Please design the plate that closes the top of a buffer post and holds the buffer. The post is a steel tube, 40 x 80 outside with a 4 mm wall and 8 mm outer corners, standing upright in the base of a palletizer.

On the plate's centre sits a rubber buffer, 40 mm in diameter, with an M8 stud 20 mm long. The tube is open below, so the stud may pass through. Fitters must be able to change the buffer from above, with no access to the inside of the post.

The lift can press on the buffer with 20 kN. The plate should not stick out past the tube, since the posts stand close to moving parts. Forty are needed each year.

Nobody can hold a nut inside the post, so the plate itself must hold the thread. An M8 hole in its centre does that, and the buffer screws in from above.

Thickness follows from bending. The plate spans 32 mm between the tube's long walls. Taking the 20 kN as spread over that span, the moment is 20,000 x 32 / 8 = 80,000 N mm. Across the buffer's 40 mm less the hole, a 10 mm plate sees 150 MPa, under the 235 MPa yield. At 6 mm it would see over 400 MPa and dish. Ten millimetres also gives eight turns of thread.

The outline repeats the tube, 40 x 80 with 8 mm corners, so nothing sticks out. It is laser-cut from S235 plate, tapped, and welded round its edge.

The part in CadQuery (millimetres):

```python
"""Buffer cap."""

import cadquery as cq

TUBE_WALL = 4
BUFFER_POST = (40, 80, 115)
BUFFER_CAP = 10


def make_buffer_cap():
    return (
        cq.Workplane("XY")
        .box(*BUFFER_POST[:2], BUFFER_CAP, centered=(True, True, False))
        .edges("|Z")
        .fillet(2 * TUBE_WALL)
        .faces(">Z")
        .workplane()
        .hole(8)
    )


result = make_buffer_cap()
```
